- Electrical terminal on the drive housing of a solar toy: a child connects a bare lead, 0.7 mm over its insulation, by hand and without tools, many times over.
- Current up to 0.1 A at 1.5 V.
- Datum: inner face of the housing's rear wall, on the terminal's axis; outward is positive.
- The wall is 3 mm thick. Its hole is 5.85 mm, with six crush ribs on a 5.51 mm circle.
- The terminal goes in from inside. A catch then stands 0.55 mm inside the wall, from 3.3 to 4.3 mm off the axis. The terminal must be held there against both pulling and pushing.
- Inside, the factory solders on a thin motor lead.
- 400,000 a year.

A close-wound spring is contact and clamp in one piece: bent aside, its coils open, and they pinch the lead when let go. It needs no screw or plug. Spring steel keeps its grip through many uses, and nickel plating gives a surface for contact and solder.

The wire is 0.5 mm, which fits between wall and catch with 0.05 mm to spare. The coil is 5.6 mm across, so the ribs steady it with 0.09 mm of squeeze.

Seventeen turns make a body about 9.3 mm long. Nearly 6 mm of it, some eleven turns, stands outside the wall for the lead.

The inner end runs out as a straight tail to 6.8 mm from the axis. The spring is pushed through, then turned until the tail lies behind the catch. The wall then takes a pull and the catch takes a push. The tail's tip reaches past the catch and takes the soldered lead.

CAD program (build123d, mm):

```python
"""Pod terminal spring. +z points outward; the inner face of the housing's wall, the brief's datum, is at z = 0.5."""

import math
from functools import cache
from build123d import *

SPRING_D, SPRING_WIRE, SPRING_PITCH = 5.6, 0.5, 0.52
SPRING_R = (SPRING_D - SPRING_WIRE) / 2
POD_COILS = 17
TAIL_REACH, TAIL_BEND_R = 6.8, 1  # the inner end stands out as a tail, which holds the spring and takes the soldered lead
TAIL_ROOT = math.sqrt((SPRING_R + TAIL_BEND_R) ** 2 - TAIL_BEND_R**2)  # from the axis to where the tail is straight
TAIL_SWING = math.degrees(math.atan(TAIL_BEND_R / TAIL_ROOT))  # round the axis from the tail to the first coil


def polar(radius, degrees):
    return radius * math.cos(math.radians(degrees)), radius * math.sin(math.radians(degrees))


def close_wound(coils):
    """A spring that winds up from z = 0, where its tail points along +x."""
    level = SPRING_WIRE / 2
    coil = Edge.make_helix(SPRING_PITCH, SPRING_PITCH, SPRING_R).rotate(Axis.Z, TAIL_SWING)
    with BuildPart() as spring:
        with BuildLine() as wire:
            Line((TAIL_REACH, 0, level), (TAIL_ROOT, 0, level))
            TangentArc((TAIL_ROOT, 0, level), (*polar(SPRING_R, TAIL_SWING), level), tangent=(-1, 0, 0))
            with Locations(*((0, 0, level + k * SPRING_PITCH) for k in range(coils))):
                add(coil)
        with BuildSketch(Plane.YZ.offset(TAIL_REACH)):
            with Locations((0, level)):
                Circle(SPRING_WIRE / 2)
        sweep(path=wire.wire(), is_frenet=True)
    return spring.part


@cache
def make_pod_spring():
    return close_wound(POD_COILS)


result = make_pod_spring()
```
